One ring per lamp, 40,000 a year, clamps a sheet-metal shade to a lamp holder and must be turned by fingers reaching up inside the shade. It screws on the holder's barrel, thread 40 × 2.5 mm, of which 11.4 mm stands below the shade's inner face. From that face, the shade gives a flat seat up to 46 mm across, and its inside measures about 60 mm across at 20 mm down and 82 mm at 30 mm. A bulb up to 60 mm across hangs in the middle, its neck inside the barrel and its widest part 57 mm down. The ring sits beside live parts and a 9 W LED bulb. People lift the lamp by its shade, with 30 N. The shade then bears up on the holder's collar, 47.5 mm across, just above it; lifted at one side of its 172 mm rim, it also levers down on the ring's far side, with 30 × (86 − 24) / (24 + 23) = about 40 N.

Beside live parts the ring should insulate and not feed a flame, so it is glass-filled PBT of grade V0. The glass keeps it stiff in the bulb's warmth.

The threaded part is 10 mm high, four turns on the barrel, and about 46 mm across, so it presses on the whole flat seat.

Fingers cannot grip a ring that deep in the throat. A skirt therefore flares to 52 mm at 20 mm down, and four wings carry on to 38 mm, reaching 39 mm from the axis. There the shade has opened out and leaves room for fingertips. The wings' inner edges end 30.5 mm from the axis, clear of the widest bulb.

The ring is injection moulded. Wings up to 3.6 mm thick taper towards the ring so that they draw, and the skirt ends 2.4 mm thick. The thread is cut on the lathe afterwards, which keeps the mould simple.

CAD program (CadQuery, mm):

```python
"""Shade ring, drawn upside down: z = 0 is the face that seats on the shade's inner face, and z runs down the lamp."""

import math

import cadquery as cq

SEAT_DRAFT = 0.6
SHADE_RING_D, SHADE_RING_H, SHADE_RING_BORE, SKIRT_H, SKIRT_FLARE, SKIRT_T = 46, 10, 37.5, 20, 3, 2.4
WINGS, WING_T, WING_H, WING_IN, WING_OUT = 4, 3.6, 38, 30.5, 39  # the ring's wings reach out of the throat, between bulb and shade
BARREL = 40


def section(*corners):
    """A half section in the XZ plane, from corners (x, z)."""
    return cq.Workplane("XZ").polyline(corners).close()


SKIRT_IN = SHADE_RING_D / 2 + SKIRT_FLARE - SKIRT_T
RING_INSIDE = [(BARREL / 2 + 0.3, SHADE_RING_H), (SKIRT_IN, SKIRT_H), (WING_IN, WING_H)]
machined = True

r = SHADE_RING_D / 2
wing_foot = WING_T - 2 * WING_H * math.tan(math.radians(SEAT_DRAFT))
wing = (
    cq.Workplane("YZ")
    .polyline([(-wing_foot / 2, 0), (wing_foot / 2, 0), (WING_T / 2, WING_H), (-WING_T / 2, WING_H)])
    .close()
    .extrude(WING_OUT + 1)
)
wings = wing
for i in range(1, WINGS):
    wings = wings.union(wing.rotate((0, 0, 0), (0, 0, 1), i * 360 / WINGS))
wings = wings.intersect(
    section((r - 1, SHADE_RING_H - 4), (r + SKIRT_FLARE + 2, SKIRT_H), (WING_OUT - 0.3, WING_H - 8), (WING_OUT, WING_H),
            *RING_INSIDE[:0:-1])
    .revolve(360, (0, 0, 0), (0, 1, 0))
    .edges("%CIRCLE")
    .edges(cq.selectors.RadiusNthSelector(-2))  # the shoulder, just inside the wing tips
    .fillet(4)
)

shade_ring = (
    section((SHADE_RING_BORE / 2, 0), (r - 0.2, 0), (r, SHADE_RING_H), (r + SKIRT_FLARE, SKIRT_H), *RING_INSIDE[1::-1],
            (SHADE_RING_BORE / 2 + 0.1, SHADE_RING_H - 1))
    .revolve(360, (0, 0, 0), (0, 1, 0))
    .union(wings)
)
if machined:
    shade_ring = shade_ring.cut(cq.Workplane("XY").circle(BARREL / 2).extrude(WING_H))  # barrel thread 40 x 2.5, IEC 60399

result = shade_ring
```
